Three small range-sensor boards in the nose of a pipe robot need a common circuit board to hold and connect them; 20 a year. One looks straight ahead, the others 30° to each side. Each is 15 mm wide and 1.6 mm thick, give or take 10 %, and hangs upright below the carrier.

Datum: the single M2 screw that fixes the carrier on a mast, x rearward. The mast is 5 mm wide and runs back from x = -2.7, where its two corners are chamfered by 1.3 mm. The cover's front, 27 mm wide, has its outside at x = -12.9 and is open at this height. Its 1.5 mm thick cheeks slant back from there to (5.6, ±22), and have openings for the side sensors to look through.

Two four-wire side-entry sockets, 6 mm wide and 4.25 deep, hang underneath. They must end ahead of a ribbon socket that starts at x = 19.6. Another board's plug begins at x = 25.5. The parts weigh a few grams.

The carrier is both the wiring and the mounting, so a 1.6 mm FR4 board with a routed outline does the whole job without a separate holder.

Three slots set the lines of sight. The front one lies across at x = -8.4. The other two are centred at (-0.2, ±8.3) and turned by 30°, which keeps their boards clear of the mast. Each slot is 16.8 × 1.9 mm, so the 15 mm board fits between the rounded ends even when it is 10 % too thick, and is soldered in place.

The outline follows the cheeks from 21 mm wide at the front to 34.4 mm. Its front edge, at x = -12.5, reaches into the cover's opening. Behind the sensors it narrows to a tail 12.2 mm wide that ends at x = 21.5. The two sockets fit there back to back, opening to the sides. The inner corners of the tail are rounded by 0.6 mm for the router. One 2.2 mm hole takes the screw.

CAD program (build123d, mm):

```python
"""Range carrier."""

from build123d import *

M2_CLEAR = 2.2
PCB_T = 1.6
CARRIER_HALF = [(-12.5, 10.5), (1.8, 17.2), (4.3, 17.2), (8, 13.4), (8, 6.1), (21.5, 6.1)]
CARRIER_SLOT_L, CARRIER_SLOT_W = 16.8, 1.9  # takes a board 10% over its thickness
RANGE_ANGLE = 30
RANGE_SLOTS = [(-8.4, 0, 180), (-0.2, -8.3, 180 + RANGE_ANGLE), (-0.2, 8.3, 180 - RANGE_ANGLE)]  # x, y, line of sight

with BuildPart() as carrier:
    with BuildSketch() as outline:
        Polygon(*[(x, -y) for x, y in CARRIER_HALF], *CARRIER_HALF[::-1], align=None)
        fillet([v for v in outline.vertices() if (round(v.X, 2), round(abs(v.Y), 2)) == CARRIER_HALF[4]], 0.6)  # the router's radius
        for x, y, sight in RANGE_SLOTS:
            with Locations((x, y)):
                SlotOverall(CARRIER_SLOT_L, CARRIER_SLOT_W, rotation=sight + 90, mode=Mode.SUBTRACT)
        Circle(M2_CLEAR / 2, mode=Mode.SUBTRACT)
    extrude(amount=PCB_T)

result = carrier.part
```
